Two pieces like this one join the ends of a toothed belt to a carriage and let the fitter tension it. Heights are from the top face of the beam below.

- The belt is 25 wide and its back lies 2.8 mm below that face, under a slot 22 wide.
- A toothed plate under the belt has two M4 threads, 20 mm apart along the belt. The belt end is clamped against it from above, before the carriage slides over.
- The carriage has a lengthwise way 36.6 wide, from height 1 to 13.3.
- A side slot 3.6 high, centred at height 9, leads from each side of the way to a threaded M8 port at ±25.5. Grub screws in the ports push lengthwise.
- Each piece has about 70 mm of the carriage's length.
- Belt pull with pretension: 1,800 N.
- Needed: 1,200 a year.

The piece has to reach down to the belt, fill the carriage's way and offer the grub screws something to push. All three fit one constant section, so it is extruded in 6063-T6, sawn 40 mm long and drilled in a jig.

The body is 36 wide and 12 high and slides with 0.3 mm each side. A 20 mm neck goes down through the 22 mm slot and lands on the belt's back.

Thin fins, 3 mm high, run out to ±28 and so cross the M8 ports, where the grubs meet their ends. They are 40 mm deep in the direction of the pull: 900 N at a 7.5 mm lever gives only about 8 MPa.

Two countersunk M4 holes, 20 mm apart, keep the screw heads flush with the top face, so the carriage passes over them.

CAD program (FreeCAD, mm):

```python
"""Belt adjuster. z = 0 is the underside of the beam; its top face, where the brief's heights start, is at z = 60."""

import FreeCAD as App
import Part
from FreeCAD import Vector

DOWN = Vector(0, 0, -1)
BOTH = (-1, 1)
CLEAR = {3: 3.4, 4: 4.5, 5: 5.5, 6: 6.6, 8: 9, 10: 11}  # ISO 273 medium
COUNTERSINK_M4 = 9  # ISO 10642
RUN_GAP = 1
RAIL_H = 60
PORT_Z = 69
BLOCK_AXIS_Z = 35.5
BELT_BACK = 1.6  # HTD 5M
PULLEY_D = 40.24
BELT_LAND = BLOCK_AXIS_Z + PULLEY_D / 2
ADJUSTER_LONG = 40
ADJUSTER_W = 36
ADJUSTER_TOP = 73
ADJUSTER_NECK = 20
ADJUSTER_FIN = 3
ADJUSTER_FIN_TO = 28
ADJUSTER_SCREW_Y = 10
CORNER_R = 0.5


def holes(spots, way, *steps):
    """Stepped holes from each spot along way; a step is (diameter, depth)."""
    return [Part.makeCylinder(d / 2, depth, spot, way) for spot in spots for d, depth in steps]


def countersinks(spots, way, d, hole):
    return [Part.makeCone(d / 2, hole / 2, (d - hole) / 2, spot, way) for spot in spots]


def adjuster_body():
    low, under = BELT_LAND + BELT_BACK, RAIL_H + RUN_GAP
    fin_low, fin_high = PORT_Z - ADJUSTER_FIN / 2, PORT_Z + ADJUSTER_FIN / 2
    # right half of the section, from the bottom up: x, z, rounded
    half = [
        (ADJUSTER_NECK / 2, low, True),
        (ADJUSTER_NECK / 2, under, False),
        (ADJUSTER_W / 2, under, True),
        (ADJUSTER_W / 2, fin_low, False),
        (ADJUSTER_FIN_TO, fin_low, True),
        (ADJUSTER_FIN_TO, fin_high, True),
        (ADJUSTER_W / 2, fin_high, False),
        (ADJUSTER_W / 2, ADJUSTER_TOP, True),
    ]
    y = -ADJUSTER_LONG / 2
    points = [Vector(x, y, z) for x, z, _ in half]
    points += [Vector(-x, y, z) for x, z, _ in reversed(half)]
    section = Part.Face(Part.makePolygon(points + points[:1]))
    body = section.extrude(Vector(0, ADJUSTER_LONG, 0))

    corners = [Vector(sx * x, 0, z) for x, z, rounded in half if rounded for sx in BOTH]
    edges = [e for e in body.Edges
             if e.BoundBox.YLength > ADJUSTER_LONG / 2
             and any(e.CenterOfMass.distanceToPoint(c) < 0.01 for c in corners)]
    return body.makeFillet(CORNER_R, edges)


spots = [Vector(0, s * ADJUSTER_SCREW_Y, ADJUSTER_TOP) for s in BOTH]
adjuster = adjuster_body()
for tool in holes(spots, DOWN, (CLEAR[4], ADJUSTER_TOP - BELT_LAND)):
    adjuster = adjuster.cut(tool)
for tool in countersinks(spots, DOWN, COUNTERSINK_M4, CLEAR[4]):
    adjuster = adjuster.cut(tool)

result = adjuster
Part.show(result)
```
